A 480 V panelboard has three copper bars down its middle, and branch breakers plug onto both sides. Design the piece that closes three empty pole spaces, 3 x 38.1 mm, on one side, so that no finger reaches the bars.

Millimetres; x from the bars' centreline, z from the mounting pan.
- The bars reach x 32 and z 91. Before them a ledge faces forward at z 104 under a fixed sheet at z 109. Both end at x 42.
- The front covers leave x 78.5 to 183 open. Their inner edge reaches back to z 108, the outer plate to z 110.5.
- The pan has M5 threads at x 213, and slots 26 x 5, long in x, centred at x 235. Both are level with each pole's middle.
- It is fitted from the front, before the centre cover and the outer plate, with a screwdriver.
- It may be pushed by hand and must not feed a flame.
- 6,000 a year.

The piece has to bridge from the ledge to the pan and come out with a screwdriver. I hook one end and screw the other. It goes in 15 mm outboard, then slides inward, and its 3 mm tongue tucks 12 mm under the fixed sheet. One M5 screw through the foot holds it there. Two 4.6 mm pegs ride in the pan's 5 mm slots and limit its turning about that screw. They sit 13 mm outboard of it with 0.2 mm of play a side, and the screw has 0.25 mm a side in its 5.5 mm hole, which together leaves 2 degrees, or 6.6 mm at the tongue's end; the pieces on either side keep it straighter than that.

The face stands at 107 mm, 1 mm behind the centre cover's edge, and runs on under the outer plate to x 196. At 113.9 mm wide it leaves 0.4 mm in three poles. A leg carries it down to the pan and shuts the outer side.

Injection moulding in flame-retardant PC-ABS suits 6,000 a year. The leg leans 6 mm over its height and the sides have 1 degree of draft, so the mould opens in one direction. Three ribs 12 mm deep stiffen the 3 mm face against a hand.

CAD program (CadQuery, mm):

```python
"""Filler."""

import math

import cadquery as cq

DRAFT = 1
CLEAR = 5.5
PAN_T = 2.5
POLE = 38.1
BRACKET_HOLE_X = 213
FACE = 107  # fillers and breakers
FILLER_WALL, FILLER_LEAN, FILLER_XS = 3, 6, (30, 62, 196, 232)  # tongue, flanges, leg, foot
FILLER_RIB, FILLER_PEG, FILLER_PEG_X = (2.4, 12), 4.6, 226  # its pegs sit in the pan's hook slots


def filler_outline(start, floor):
    """The filler's face, leg and foot from the front, and all that lies behind them."""
    _, _, leg, foot = FILLER_XS
    return cq.Workplane("XZ").polyline(
        [(start, floor), (foot, floor), (foot, FILLER_WALL), (leg + FILLER_LEAN, FILLER_WALL), (leg, FACE), (start, FACE)]
    ).close()


tongue, flange, leg, foot = FILLER_XS
(rib, depth), half, under, inside = FILLER_RIB, 1.5 * POLE - 0.2, FACE - FILLER_WALL, leg - FILLER_WALL
slope = math.tan(math.radians(DRAFT))

hollow = (
    cq.Workplane("XZ")
    .polyline([(0, 0), (inside + FILLER_LEAN, 0), (inside, under), (0, under)])
    .close()
    .extrude(half, both=True)
)
ribs = (
    cq.Workplane("XZ")
    .polyline([(flange, under), (flange + depth, under - depth), (leg, under - depth), (leg, under)])
    .close()
    .extrude(half, both=True)
)
below_ribs = (  # they ramp up from the tongue
    hollow.cut(ribs)
    .edges(cq.selectors.BoxSelector((1, -1, 1), (foot, 1, FACE)))
    .fillet(FILLER_WALL / 2)
)

spread = 2 * depth * slope
pocket = (  # between a flange and the middle rib
    cq.Workplane("YZ")
    .polyline([
        (rib / 2, under),
        (half - rib, under),
        (half - rib + spread, under - 2 * depth),
        (rib / 2 - spread, under - 2 * depth),
    ])
    .close()
    .extrude(foot)
    .intersect(hollow)
    .edges(cq.selectors.BoxSelector((1, 0, under - 1.5 * depth), (foot, half, FACE)))
    .fillet(FILLER_WALL / 2)
)

low_half = half - FACE * slope
drafted = (
    cq.Workplane("YZ")
    .polyline([(-low_half, 0), (low_half, 0), (half, FACE), (-half, FACE)])
    .close()
    .extrude(2 * foot)
)
pegs = (
    cq.Workplane("XY")
    .pushPoints([(FILLER_PEG_X, -POLE), (FILLER_PEG_X, POLE)])
    .circle(FILLER_PEG / 2)
    .extrude(-PAN_T, taper=DRAFT)
)
bracket_hole = cq.Workplane("XY").center(BRACKET_HOLE_X, 0).circle(CLEAR / 2).extrude(FILLER_WALL)

filler = (
    filler_outline(tongue, 0)
    .extrude(half, both=True)
    .edges(cq.selectors.NearestToPointSelector((leg, 0, FACE)))
    .fillet(1.5 * FILLER_WALL)
    .edges(cq.selectors.NearestToPointSelector((leg + FILLER_LEAN, 0, FILLER_WALL)))
    .fillet(FILLER_WALL / 2)
    .intersect(drafted)
    .cut(below_ribs)
    .cut(pocket)
    .cut(pocket.mirror("XZ"))
    .union(pegs)
    .cut(bracket_hole)
)

result = filler
```
